A cargo drone of 310 kg lands on two long runners, and this is one of them. Two feet hold it, 632 mm to either side of its middle; each has a round-topped saddle 38.5 mm wide and an M6 bolt that crosses the runner's axis 13.5° off level. On flat ground each foot presses down with up to 3.0 kN. On a slope the aircraft may come to rest with a stone midway between the feet, which then carries 1.5 kN and must not leave a permanent bend. The runner also has to slide over tufts 60 mm high, forward and backward. Mud, rain and grit are normal. 80 are needed a year.

The stone decides the section. Midway between feet 1,264 mm apart, 1.5 kN gives 1,500 × 1.264 / 4 = 474 N m. A 38 mm tube fits the saddles. With a 2.5 mm wall it sees 204 MPa; a 2 mm wall would reach 245 MPa, above the 240 MPa at which 6061-T6 yields.

Both ends turn up through 60° on a 95 mm radius and run on straight for 60 mm. The underside of each tip then stands about 109 mm above the bottom of the tube, clear of the tufts in both directions. The tube is bent soft and aged afterwards, as full-hard 6061 may crack in the bend.

The two 6.6 mm bolt holes are drilled in a jig after bending, at the feet's 13.5°. They lie away from the middle, where the bending is greatest. The open ends can take bought plugs.

The model, in build123d:

```python
"""Skid."""

import math
from build123d import *

CLEAR = {3: 3.4, 4: 4.5, 5: 5.5, 6: 6.6, 8: 9, 10: 11, 12: 13.5}
SKID_D = 38
SKID_WALL = 2.5
SKID_HALF = 715
SKID_BEND = 95
SKID_RISE = 60
SKID_TIP = 60
LEG_R = 730
LEG_LEAN = 13.5
LEG_Y = LEG_R * math.sin(math.radians(60))


def polar(r, angle):
    return r * math.cos(math.radians(angle)), r * math.sin(math.radians(angle))


def facing(origin, normal):
    """The place of a screw or hole whose head looks along normal."""
    return Plane(origin, z_dir=normal).location


def skid_end(side):
    """The middle of a skid's end and the way it points."""
    c, s = polar(1, SKID_RISE)
    return (0, side * (SKID_HALF + SKID_BEND * s + SKID_TIP * c), SKID_BEND * (1 - c) + SKID_TIP * s), (0, side * c, s)


c, s = polar(1, SKID_RISE)
with BuildPart() as skid:
    with BuildLine() as path:
        Line((0, -SKID_HALF, 0), (0, SKID_HALF, 0))
        for side in (-1, 1):
            knee = (0, side * (SKID_HALF + SKID_BEND * s), SKID_BEND * (1 - c))
            TangentArc((0, side * SKID_HALF, 0), knee, tangent=(0, side, 0))
            Line(knee, skid_end(side)[0])
    with BuildSketch(Plane(skid_end(-1)[0], z_dir=skid_end(-1)[1])):
        Circle(SKID_D / 2)
        Circle(SKID_D / 2 - SKID_WALL, mode=Mode.SUBTRACT)
    sweep(path=path.wire())
    with Locations(*[facing((0, side * LEG_Y, 0), (polar(1, LEG_LEAN)[0], 0, polar(1, LEG_LEAN)[1])) for side in (-1, 1)]):
        Hole(CLEAR[6] / 2, SKID_D)

result = skid.part
```
